- Drives a rubber track with steel core bars on a 2.6 t carrier.
- Track: 48 mm pitch, 21 pitches to a full turn, cord line at radius 160.4 mm. The belt's inner face rests at radius 150.
- Pockets between the core bars: 24 mm long, 24 mm wide, floor at radius 169.
- The guide lugs beside the pockets leave 26 mm at their roots.
- Gearbox: a turning case with a centring seat of 161.96 mm and a flat flange behind it, with eight M10 threads on a 180 mm circle.
- Torque: 1,975 N m when turning on the spot, 2,430 N m at the motor's peak, both ways.
- Runs in sand, stones and mud, at up to 58 rpm.
- 240 a year.

Abrasion decides the material. Wear plate of 450 HB is hard as delivered, so the teeth need no heat treatment after the laser has cut them. The sprocket is one flat 20 mm disc, which leaves 2 mm to each side of a pocket.

The rim is at radius 150 and carries the belt. The 21 teeth reach radius 168, past the cord line, so the pull lands on their flanks. They taper to 10 mm at the tip, before 3 mm rounding, to enter and leave the 24 mm pockets freely.

If one tooth took the whole peak, 15.2 kN at 10.4 mm above an 18.6 mm root, it would see 15,200 x 10.4 / 1,153 = 137 MPa.

The 162 mm bore is milled to centre on the case, with a chamfer on the side that goes on first. The eight holes are plain 11 mm, as the threads are in the case. Only 3.5 mm is left between holes and bore; the case's sizes fix that.

CAD program (CadQuery, mm):

```python
"""Sprocket."""

import cadquery as cq

CLEAR = {3: 3.4, 4: 4.5, 5: 5.5, 6: 6.6, 8: 9, 10: 11}  # clearance holes for screws
LEAD_IN = 0.5
BELT_IN = 150
TEETH = 21
DRIVE_SCREWS = 8
CASE_SEAT = 162
SPROCKET_T, SPROCKET_PCD, SPROCKET_TIP = 20, 180, 168


tooth = (
    cq.Workplane("XY")
    .polyline([(BELT_IN - 3, -10), (SPROCKET_TIP, -5), (SPROCKET_TIP, 5), (BELT_IN - 3, 10)])  # reaches past the cord line, between two core bars
    .close()
    .extrude(SPROCKET_T)
)

sprocket = cq.Workplane("XY").circle(BELT_IN).extrude(SPROCKET_T)
for k in range(TEETH):
    sprocket = sprocket.union(tooth.rotate((0, 0, 0), (0, 0, 1), 360 * k / TEETH))

sprocket = (
    sprocket.edges("|Z")
    .fillet(3)
    .faces(">Z")
    .workplane(origin=(0, 0, 0))
    .hole(CASE_SEAT)
    .faces("<Z")
    .edges("%CIRCLE")
    .filter(lambda e: abs(2 * e.radius() - CASE_SEAT) < 0.1)
    .chamfer(LEAD_IN)
    .faces(">Z")
    .workplane(origin=(0, 0, 0))
    .polarArray(SPROCKET_PCD / 2, 0, 360, DRIVE_SCREWS)
    .hole(CLEAR[10])
)

result = sprocket
```
